A sprung arm carries each drive wheel and rocks 6 degrees either way on the part I need from you. Take the middle of the arm's hub as datum.

The hub has two bronze bushes with a 12.04 mm bore, centred 17 mm to each side. Outside them stand two fixed lugs, 6.35 mm thick, with 12.2 mm holes; their outer faces are 63.5 mm apart. Your part goes in from one side once the arm is in position, must not wander out, and has to come out again with hand tools when a drive is exchanged.

The worst case is hard braking, which presses about 750 N across it at one bush. It works indoors near floors that are mopped. Each robot has two arms, so make 40 a year.

I treat it as a pin on two supports, the lugs, 57.2 mm between centres. With 750 N at 17 mm from the middle, the nearer lug takes 598 N, and the bending moment is 598 x 11.6 = 6.9 N m. On an 11.96 mm shank that is 41 MPa, low enough for free-cutting steel, which turns quickly and cleanly. Zinc plating protects it from mop water.

The 11.96 mm diameter runs freely in the bushes and slips through the lugs. An 18 mm head, 4 mm thick, stops it on one side. On the other, a groove 9 mm in diameter and 1.3 mm wide takes a snap-on retaining clip, which comes off with a screwdriver. The groove starts 63.7 mm from the head, just past the 63.5 mm over the lugs, so the clip retains the pin without squeezing the lugs. The end tapers to 10 mm, to find its way through four holes.

CAD program (build123d, mm):

```python
"""Pivot pin. Z = 0 is the underside of the head, on a lug's outer face 31.75 mm from the middle of the hub; Z runs toward the clip."""

from build123d import *

THICK = 6.35
BOSS_L = 46
BUSH_LIP = 2
LUG_X = BOSS_L / 2 + BUSH_LIP + 0.4
CUT = Mode.SUBTRACT


def outline(points, r=0):
    """A polygon, anticlockwise; a third number in a point rounds that corner, r all others."""
    if sum(a[0] * b[1] - b[0] * a[1] for a, b in zip(points, points[1:] + points[:1])) < 0:
        points = points[::-1]
    with BuildSketch() as sketch:
        Polygon(*[p[:2] for p in points], align=None)
        for p in points:
            if radius := p[2] if len(p) > 2 else r:
                fillet(sketch.vertices().sort_by_distance((*p[:2], 0))[0], radius)
    return sketch.sketch


def spun(profile, mode=Mode.ADD):
    """Revolves (radius, z) points about Z."""
    revolve(Plane.XZ * outline(profile), Axis.Z, mode=mode)


PIVOT_GRIP = 2 * (LUG_X + THICK) + 0.3
PIVOT_PIN = [(9, -4), (9, 0), (5.98, 0), (5.98, PIVOT_GRIP + 4), (5, PIVOT_GRIP + 5)]

with BuildPart() as part:
    spun([(0, -4), *PIVOT_PIN, (0, PIVOT_GRIP + 5)])
    spun([(4.5, PIVOT_GRIP - 0.1), (7, PIVOT_GRIP - 0.1), (7, PIVOT_GRIP + 1.2), (4.5, PIVOT_GRIP + 1.2)], CUT)  # DIN 6799 groove

result = part.part
```
